If a welding robot's shoulder overruns, a lug on its arm strikes a rubber-capped pin 100 mm from the axis with about 260 J, and this is the pin, which has to absorb the blow by bending so that the casting survives. Measured from the cap's seat, the shoulder casting's two sockets are 20 mm H7 bores from 18 to 45 mm deep, with 10 mm of free room beside the pin above them; a third pin, at the elbow, takes about 80 J in a bore that runs the full 45 mm. At the shoulder each cap lies in a round recess of 40 mm, whose rim stands up to 5.5 mm above the seat. The cap has a 17.6 mm bore 15 mm deep, the lug covers everything from 6 mm above the seat, and 3,000 pins are needed a year.

Bending takes up energy only if the steel is ductile, so I turn the post from S355, leave it soft and keep it solid.

The shank is 20.05 mm, a 0.05 mm press in the socket, and reaches its full 45 mm. Above the seat the post is 18 mm thick and 15 mm long, which stretches the cap by 0.4 mm and fills its bore. A 3 mm taper joins the two diameters, and the foot is chamfered for pressing in.

As the post leans away, the lug's lower edge pushes it 24 mm above the shoulder socket's mouth. The full plastic moment is 345 × 20³ / 6 = 460 N·m, so the post gives way at about 19 kN. As the steel hardens towards 530 MPa this rises to 30 kN. Over 12 mm, or 7° of the joint, that would make about 290 J against the 260 asked. It is a hand estimate, to be proved by a drop test. In a round recess the post can't lean that far: where the recess's rim is highest, it meets the rim after less than 10 mm, with about 225 J taken up, and the casting gets the rest. So I ask the shoulder casting's designer to carry both recesses on at the seat's level, to the side to which the post leans, and to widen the room below from 10 to 12 mm. The rear recess needs 16 mm more; the front one gets 7 mm, which stops 2 mm short of the casting's plate. Over the whole 12 mm the steel then stays at least 4 mm off both rims, and the post can be made as drawn here. Until the casting is cut so, the 260 J isn't met. A bent post is pulled out and replaced.

CAD program (CadQuery, mm):

```python
"""Buffer post. Soft, solid and pressed in. Once its cap is flat, a shoulder overrun bends it at 19 to 30 kN, 290 J in 7 degrees if it has room to lean, and it is then pulled and replaced."""

import cadquery as cq

BUFFER_POST_D = (20, 18)  # shank and tip
BUFFER_SOCKET = 45
BUFFER_SIZE = (36, 18)
BUFFER_CROWN = 3

POST_SHANK_R, POST_R, POST_END = BUFFER_POST_D[0] / 2 + 0.025, BUFFER_POST_D[1] / 2, BUFFER_SIZE[1] - BUFFER_CROWN
BUFFER_POST = [(0, -BUFFER_SOCKET), (POST_SHANK_R - 0.6, -BUFFER_SOCKET), (POST_SHANK_R, 1.5 - BUFFER_SOCKET), (POST_SHANK_R, -3), (POST_R, 0), (POST_R, POST_END - 0.8),
               (POST_R - 0.8, POST_END), (0, POST_END)]

result = cq.Workplane("XZ").polyline(BUFFER_POST).close().revolve(360, (0, 0), (0, 1))
```
